Each wheel axle of our pallet cart runs in two 6206 bearings (30 x 62 x 16, inner ring 40 mm outside), with 26 mm between their facing sides. I need the piece that keeps them apart.

The axle is 30 mm. The second bearing is pressed on by its inner ring until it stops against your piece; allow 10 kN. The outer rings sit in a housing whose land between them is 25.8 mm long and 55 mm in bore. Everything inside turns with the axle, sealed and dry. Volume is 1600 a year.

The press force has to go from one inner ring to the other without crossing the balls. A plain sleeve does that, provided it is longer than the housing's land. At 26 mm against 25.8, the press stops on the sleeve and the outer rings keep 0.2 mm of float.

I turn it from S235 tube, because both faces must be square and the length true; a sawn end would tilt the bearing. The bore is 30.3 mm, which slides over the axle. The outside is 37 mm, inside the ring's 40, so the sleeve never touches a seal, and it clears the housing's land by 9 mm all round.

After the chamfers on ring and sleeve about 236 mm² still bear, so 10 kN gives 42 MPa. Mild steel is enough, blackened against rust in storage.

The model, in build123d:

```python
"""Axle spacer. The inboard bearing is pressed up to it by its inner ring, so that no force passes the balls."""

from build123d import *

B6206 = (30, 62, 16, 40)
CARTRIDGE_IN, CARTRIDGE_OUT = -36, 22
AXLE_COLLAR_D = 37


def outline(points, plane=Plane.XY):
    """A sketch through corners (u, v) or (u, v, size): a positive size rounds the corner, a negative one chamfers it."""
    corners = [p[:2] for p in points]
    clockwise = sum(a[0] * b[1] - a[1] * b[0] for a, b in zip(corners, corners[1:] + corners[:1])) < 0
    with BuildSketch(plane) as sketch:
        Polygon(*(corners[::-1] if clockwise else corners), align=None)
        for u, v, size in (p for p in points if len(p) == 3):
            corner = sketch.vertices().sort_by_distance((u, v, 0))[0]
            fillet(corner, size) if size > 0 else chamfer(corner, -size)
    return sketch.sketch


def turned(points):
    """The half section of a round piece about Z, from corners (diameter, z) or (diameter, z, size)."""
    return outline([(p[0] / 2, *p[1:]) for p in points], Plane.XZ)


bore = B6206[0] + 0.3
outside = AXLE_COLLAR_D
length = CARTRIDGE_OUT - CARTRIDGE_IN - 2 * B6206[2]

with BuildPart() as part:
    revolve(turned([(bore, 0, -0.5), (outside, 0, -0.3), (outside, length, -0.3), (bore, length, -0.5)]), Axis.Z)

result = part.part
```
